Between a robot's fixed shoulder cheek and the end of its swinging arm drum there is an open gap of 4 mm, and dirt that enters it reaches a bearing; this piece has to narrow the gap without touching the drum, which turns through 238° at up to 310°/s. From the swing axis outward, the cheek has a raised foot 115 mm in diameter and a flat face with six M3 threads on a 123 mm circle, and the drum's end is 134 mm across. It works in dusty indoor air, in plain view, and 400 a year are wanted.

A flat ring fixed to the cheek does the job. At 3 mm thick it leaves 1 mm to the turning drum. Its 116 mm bore slips over the cheek's foot with 0.5 mm to spare all round, and its 131 mm outside stays within the drum's outline.

That makes the ring only 7.5 mm wide, and the screw heads must not stand out into the running gap. A round counterbore of 6.2 mm would leave rims of 0.4 and 0.9 mm. I mill a straight notch across the ring at each screw instead, 6.2 mm wide and 1.8 deep. A button head 1.65 mm high lies below the surface, with 1.2 mm of metal under it.

The ring is laser cut from 5052 sheet, which is flat as it comes. Black anodising protects it and makes the gap look dark.

CAD program (CadQuery, mm):

```python
"""Drum ring."""

import cadquery as cq

CLEARANCE = {3: 3.4, 4: 4.5, 5: 5.5, 6: 6.6, 8: 9}
DRUM_RING, RING_SCREW_NOTCH = (116, 131, 3), (6.2, 1.8)  # it narrows the gap between cheek and drum: bore, outside, thickness; the notches for its screws: width, depth
DRUM_RING_SCREWS = (3, 6, 123, 5)  # size, count, bolt circle, start angle


def drum_ring():
    """The ring as it is cut, and the notches that are milled across it."""
    (bore, d, thickness), (width, depth) = DRUM_RING, RING_SCREW_NOTCH
    size, count, circle, start = DRUM_RING_SCREWS
    return (
        cq.Workplane("XY")
        .circle(d / 2)
        .circle(bore / 2)
        .polarArray(circle / 2, start, 360, count)
        .circle(CLEARANCE[size] / 2)
        .extrude(thickness)
        .faces(">Z")
        .workplane(origin=(0, 0, 0))
        .polarArray(circle / 2, start, 360, count)
        .slot2D(d - bore + width, width)
        .cutBlind(-depth)
    )


result = drum_ring()
```
